- Column that carries the electronics head of an outdoor gas flowmeter above a hot pipe. Heights are taken from the top face of the stem's foot.
- Below: the foot, in 304, heated by gas of up to 220 °C. Its socket is 22.2 mm across, with a shoulder at -3 mm.
- Above: the head's coupling, also 304. Its socket is 22.2 mm across, with its mouth at 59 mm and its shoulder at 62 mm.
- A sleeve of sensor leads, 9 mm across, runs up the middle. There is no gas pressure inside.
- Fitters may pull sideways on the head with 350 N, at a height of 212 mm and up to 85 mm off the stem's axis.
- The head should stay near the ambient -20 to 45 °C.
- 2,000 a year.

The column must be stiff enough for a fitter's pull and still a poor path for heat. I saw it from 22 x 3 mm tube in 304, which welds to both 304 neighbours.

Bending at the foot is 350 x 212 / 753 mm³ = 99 MPa, or 104 MPa with the twist from a pull 85 mm off the axis. I allow 126 MPa, 0.6 of the cold yield of 210 MPa, because the lower end runs hot. A 2 mm wall would reach 136 MPa.

The exposed 59 mm conducts 16 W/mK x 179 mm² / 59 mm = 0.05 W per kelvin. Aluminium would pass about ten times as much.

The tube is 65 mm long, from shoulder to shoulder, so two square saw cuts set the head's height. It enters each socket by 3 mm with 0.1 mm of play all round. The 16 mm bore leaves 3.5 mm round the lead sleeve. The outside is polished.

CAD program (FreeCAD, mm):

```python
"""Stem tube, upright. z = 0 is its lower end, 3 mm below the top face of the stem's foot.

BOSS_TOP, HEX_TOP and STEM_Z are heights above the pipe's axis; the foot's top face is at 69 there.
"""

import FreeCAD as App
import Part
from FreeCAD import Vector

BOSS_TOP = 62
FOOT_T = 7
STEM_D, STEM_WALL = 22, 3
HEX_TOP = 148
HEX_H = 12
CONE_H = 8
SOCKET = 3
STEM_Z = BOSS_TOP + FOOT_T - SOCKET
STEM_L = HEX_TOP - HEX_H - CONE_H + SOCKET - STEM_Z
outside = STEM_D
bore = STEM_D - 2 * STEM_WALL
length = STEM_L
z = 0

tube = Part.makeCylinder(outside / 2, length, Vector(0, 0, z))
result = tube.cut(Part.makeCylinder(bore / 2, length, Vector(0, 0, z)))

Part.show(result)
```
